- Job: the visible housing of a carrying-case latch. It guides a thumb slider and lets the lid's catch in from above.
- Datum: middle of the latch at the top edge of the case's front; y up, z outward, mm.
- Foam seat: a dovetail 33.2 wide at the face and 37.1 wide at z −14.5, 27 high, open to top and front. The case's front leans back by 1° from its top edge down.
- Slider: plate 24.6 x 23.4, front face at z −1.15; raised part 23 x 21.2 up to z 0.3. Both are centred on y −13.5 and travel 2.5 each way along x. The raised part's ends stop the travel.
- Catch: 12 wide, z −12.6 to −9.6, enters down to y −10.5.
- Back cover: lies on z −13; its tongue, 33.5 wide and from y −2.5 to −25.4, reaches 3 inside.
- Load: 20 N upward from the catch.
- Stand no more than 1 proud of the foam.
- Indoor use; 4,000 a year.

The foam is soft, so the frame must hold by shape and area. Its sides widen from 33 mm in front to 36.6 at the back, and the dovetail stops it from being pulled out forwards. Upward only the bond holds: 20 N over some 730 mm² of side face is 0.03 MPa.

It is an ABS moulding, since ABS can be solvent-bonded to a back of the same plastic. Walls are 1.5 mm. The back is fully open, so one core forms the inside and the catch's notch in a straight pull.

The front window is 28 x 21.6 mm: the slider's 23 plus 5 of travel, with 0.2 above and below. Its ends are the stops, and its edges lap the slider's plate by 0.9 so that it cannot fall out. The notch in the top is 13.4 wide, 0.7 a side more than the catch. The face stands 0.5 proud at the top edge. The foam leans back by 0.47 over the frame's height, so the lower edge stands 0.97 proud, just within the 1 allowed.

The part in FreeCAD (millimetres):

```python
"""Latch frame."""

import math
import FreeCAD as App
import Part
from FreeCAD import Vector

DRAFT = 1
RIB_DRAFT = 0.6
LATCH_W = 33
LATCH_BACK_W = 37
LATCH_H = 27
LATCH_DEEP = 14.5
LATCH_PROUD = 0.5
LATCH_WALL = 1.5
SLIDER = (23, 21.2)
LATCH_SLIDE = 5
CATCH_Y = 11.1
CATCH_T = 3
CATCH_W = 12


def lean(height, draft):
    return abs(height) * math.tan(math.radians(draft))


def outline(length, width, r, y=0, z=0):
    """The closed wire round a rectangle with rounded corners, centred on x = 0, at height z."""
    dx, dy = length / 2 - r, width / 2 - r
    corners = [(dx, dy, 0), (-dx, dy, 90), (-dx, -dy, 180), (dx, -dy, 270)]
    arcs = [
        Part.makeCircle(r, Vector(cx, y + cy, z), Vector(0, 0, 1), angle, angle + 90)
        for cx, cy, angle in corners
    ]
    edges = []
    for arc, following in zip(arcs, arcs[1:] + arcs[:1]):
        start, end = arc.Vertexes[-1].Point, following.Vertexes[0].Point
        edges += [arc, Part.LineSegment(start, end).toShape()]
    return Part.Wire(edges)


LATCH_SEAM = LATCH_WALL - LATCH_DEEP


def latch_width(z):
    return LATCH_W + (LATCH_BACK_W - LATCH_W) * (LATCH_PROUD - z) / (LATCH_PROUD + LATCH_DEEP)


def latch_body(inset=0):
    sections = []
    for z in (LATCH_SEAM - bool(inset), LATCH_PROUD - inset):
        length = latch_width(z) - 2 * inset
        width = LATCH_H - 2 * lean(z - LATCH_SEAM, RIB_DRAFT) - 2 * inset
        sections.append(outline(length, width, max(0.8 - inset, 0.3), -LATCH_H / 2, z))
    return Part.makeLoft(sections, True, True)


def latch_slot():
    """The notch that the catch comes down through."""
    z0, z1 = -LATCH_DEEP, CATCH_T / 2 + 0.4 - CATCH_Y
    depth = 2 * LATCH_WALL + 1.2
    x0 = (CATCH_W + 1.4) / 2
    x1 = x0 - lean(z1 - z0, DRAFT)
    y = -depth / 2
    profile = Part.makePolygon([
        Vector(-x0, y, z0),
        Vector(x0, y, z0),
        Vector(x1, y, z1),
        Vector(-x1, y, z1),
        Vector(-x0, y, z0),
    ])
    return Part.Face(profile).extrude(Vector(0, depth, 0))


frame = latch_body()
frame = frame.cut(latch_body(LATCH_WALL)).cut(latch_slot())
window = outline(SLIDER[0] + LATCH_SLIDE, SLIDER[1] + 0.4, 1, -LATCH_H / 2, -2)
frame = frame.cut(Part.Face(window).extrude(Vector(0, 0, 4)))

result = frame
Part.show(result)
```
